Guide bush for the height adjustment of a robotic mower's cutting unit. One sits in each of two sleeves of a cast carrier, which slides up and down two fixed rods.

- Rod: stainless steel, 8 mm, bright drawn.
- Sleeve: reamed to 10 mm, 27 long, open at both ends. The bush goes in from above and must stay put.
- Travel: 45 mm, a few times a week, never greased.
- Worst load: a cutting disc strikes a root and is pushed back with 150 N, 90 mm below the middle of the bushes. The two share the tilting, and the nearer one takes up to 285 N of sideways push.
- The blade tips, up to 199 mm from the middle between the rods, should not rise or fall by more than 1.5 mm through play.
- Dry, some dust, -10 to 40 °C outside and warm beside the motors.
- 160,000 a year.

Dry sliding on stainless steel suits acetal: it needs no grease and hardly swells with damp.

Length decides how well the bush guides. I use 26 mm of the sleeve's 27. The blow gives each bush 75 x 90 = 6,750 N mm, which presses on its ends with 6 x 6,750 / (8 x 26²) = 7.5 MPa. The push adds 285 / (8 x 26) = 1.4 MPa, and the sum is still a modest pressure for acetal.

The outside is 10.1 mm for a press fit in the 10 mm sleeve. That closes the bore by about 0.1, so it is moulded at 8.25 and ends near 8.15, with 0.15 mm of play on the rod. The carrier can then tilt by 0.15 / 26, which moves the farthest blade tips by about 1.1 mm.

Both ends are chamfered outside, so the bush starts straight and can go in either way round. It is moulded round a core pin, which gives a straight bore.

The model, in CadQuery:

```python
"""Rod bush."""

import cadquery as cq

CUT_HEIGHT = 50
WALL = 3.0
PLATE_Z = CUT_HEIGHT + 95

SLEEVE_Z = (PLATE_Z - 18, PLATE_Z + WALL + 6)
ROD_BUSH = (10.1, 8.25, SLEEVE_Z[0], SLEEVE_Z[1] - 1)  # the bore closes by 0.1 as it is pressed in

outer, inner, z0, z1 = ROD_BUSH
bush = (
    cq.Workplane("XZ")
    .polyline([
        (inner / 2, z0),
        (outer / 2 - 0.2, z0),
        (outer / 2, z0 + 0.6),
        (outer / 2, z1 - 0.6),
        (outer / 2 - 0.2, z1),
        (inner / 2, z1),
    ])
    .close()
    .revolve(360, (0, 0, 0), (0, 1, 0))
)

result = bush
```
